A 0.65 kg aiming camera must ride beside a fire nozzle, far enough out to see past a foam cage of 122.5 mm radius ahead of it, and hold its aim through shocks of ten times its weight. Measured from the jet's axis (out to the left, and up) and from the nozzle's tilt axis (forward along the jet), the nozzle offers a flat 50 out, 50 mm high and ending 212 forward, with M5 threads at ±12 up and 170 and 190 forward; the camera's box spans 128 to 178 out, −118 to −58 up and 150 to 230 forward, and has M5 threads in its outer face at (up, forward) −84, 164; −108, 164; −96, 214 and −108, 214. With the nozzle turned to the rear and dipped 15 degrees, the camera's outer side passes just above the foot of the robot's mast, so nothing there may hang below −120. It works in spray and heat, and 200 are needed a year.

Two parallel faces, 128 mm apart, have to be joined past the top of a box. One strip of 3 mm DC01 does that with two bends: a leg on the nozzle's flat, a web that runs outward above the camera, and a leg down its outer face. It is laser-cut, folded, tumbled and powder coated, with no weld to distort the aim.

The web lies 4 mm above the camera, so the box slips in beneath it. A shock of ten times the weight puts 64 N on the camera, 103 mm out from the inner bend, and 29 N on the strip's own 0.29 kg beyond that bend, 90 mm out. At the bend the strip is 58 wide, and bends with (64 × 103 + 29 × 90) / (58 × 3² / 6) = 106 MPa, under the 140 at which the softest DC01 yields.

The inner leg stops at 208 forward, short of the flat's end. The outer leg runs on to 230 to back the whole camera. All eight holes are 5.5 mm, which leaves a little play for setting the aim.

The model, in CadQuery:

```python
"""Camera cheek. A cranked plate: one leg on the nozzle's flat, the other outside the camera.

x points up, y to the right (so out is -y), and z forward along the jet from the tilt axis.
"""

import cadquery as cq

SIDES = (-1, 1)
SHEET, SHEET_R = 3, 3
NOZZLE_END = 212
NOZZLE_FLAT = 50
CAMERA_U = (150, 230)
CAMERA_OUT = (128, 178)
CHEEK_N, CHEEK_WEB = (-120, 20), -54  # its lower edge is cut back to clear the mast's foot at -15 degrees
CHEEK_HOLES = [(s * 12, u) for u in (170, 190) for s in SIDES]  # set apart, to leave a wall over the waterway
CAMERA_HOLES = [(-84, 164), (-108, 164), (-96, 214), (-108, 214)]

(u0, u1), (low, high), out, front = CAMERA_U, CHEEK_N, CAMERA_OUT[1], NOZZLE_END - 4

# The bent sheet, with its bends rounded inside and outside
cheek = (
    cq.Workplane("XY", origin=(0, 0, u0))
    .polyline([
        (high, -NOZZLE_FLAT),
        (CHEEK_WEB, -NOZZLE_FLAT),
        (CHEEK_WEB, -out),
        (low, -out),
        (low, -out - SHEET),
        (CHEEK_WEB + SHEET, -out - SHEET),
        (CHEEK_WEB + SHEET, -NOZZLE_FLAT - SHEET),
        (high, -NOZZLE_FLAT - SHEET),
    ])
    .close()
    .extrude(u1 - u0)
)
for x, y, radius in (
    (CHEEK_WEB, -NOZZLE_FLAT, SHEET_R + SHEET),
    (CHEEK_WEB + SHEET, -NOZZLE_FLAT - SHEET, SHEET_R),
    (CHEEK_WEB, -out, SHEET_R),
    (CHEEK_WEB + SHEET, -out - SHEET, SHEET_R + SHEET),
):
    bend = cq.selectors.NearestToPointSelector((x, y, (u0 + u1) / 2))
    cheek = cheek.edges(bend).fillet(radius)

# The outline seen from the side
side = (
    cq.Workplane("XZ")
    .polyline([(low, u0), (high, u0), (high, front), (CHEEK_WEB - 8, front), (CHEEK_WEB - 16, u1), (low, u1)])
    .close()
    .extrude(out + 2 * SHEET)
    .edges("|Y and (<X or >Z)")
    .fillet(3)
    .edges("|Y and >X")
    .fillet(6)
)

# Each screw hole meets only one leg
holes = (
    cq.Workplane("XZ")
    .pushPoints(CHEEK_HOLES + CAMERA_HOLES)
    .circle(5.5 / 2)
    .extrude(out + 2 * SHEET)
)

result = cheek.intersect(side).cut(holes)
```
